Each of the two bulbs in a dome lamp hangs on a hollow arm from a 2 mm plate. Heights are from the plate's underside, radii from the lamp's axis.

- The arm passes a 10.5 mm hole at 28 mm radius. Above the plate come a 1 mm washer, a 5 mm nut and a grommet that screws on by 3.5 mm; below it, another 5 mm nut.
- All threads are M10 × 1, including the lamp holder's, which is 10 mm deep.
- The bulb's base sits 28 mm from the holder's entry face. The bulb is 108 mm long with a 60 mm globe.
- The shade's inside is a sphere of 218.8 mm radius, centred on the axis 139 mm below the plate. Its rim is 135 mm below the plate.
- Keep 25 mm between globe and shade, and the globe above the rim.
- Two 2 mm leads run through without chafing.
- 3,000 a year.

Straight down, holder and bulb alone take 136 mm and would pass the rim, so the arm turns them outward. A 65° bend leaves the bulb 25° below horizontal. The globe then stays 31 mm from the shade and 16 mm above the rim.

Brass lamp tube, 10 mm outside with a 1.5 mm wall, takes the thread directly and bends cold. Its 7 mm bore has room for both leads. The bend's radius is 20 mm, two diameters.

The upper leg is 32 mm long and stands 12 mm above the plate's underside: 8 mm for plate, washer and nut, and 4 mm for the grommet. The lower leg is 25 mm. Threads cover 20 mm at the top and 13 mm at the holder, and both stop short of the bend, where a cut thread would weaken the wall.

The model, in CadQuery:

```python
"""Nipple. Bent lamp tube, M10 x 1 at both ends; z = 0 is the plate's underside

x = 0 is the upper leg's axis, 28 mm from the lamp's axis; x points outward.
"""

import math

import cadquery as cq

LAMP_D = 10
LAMP_WALL = 1.5
NIPPLE_UP = 12
NIPPLE_R = 20
NIPPLE_ANGLE = 65
NIPPLE_LEGS = (32, 25)


def nipple_path():
    angle = math.radians(NIPPLE_ANGLE)
    bend = (NIPPLE_R * (1 - math.cos(angle)), -NIPPLE_R * math.sin(angle))
    return (
        cq.Workplane("XZ")
        .moveTo(0, NIPPLE_UP)
        .lineTo(0, NIPPLE_UP - NIPPLE_LEGS[0])
        .tangentArcPoint(bend, relative=True)
        .polarLine(NIPPLE_LEGS[1], NIPPLE_ANGLE - 90)
        .wire()
    )


nipple = (
    cq.Workplane("XY", origin=(0, 0, NIPPLE_UP))
    .circle(LAMP_D / 2)
    .circle(LAMP_D / 2 - LAMP_WALL)
    .sweep(nipple_path(), transition="transformed")
)

result = nipple
```
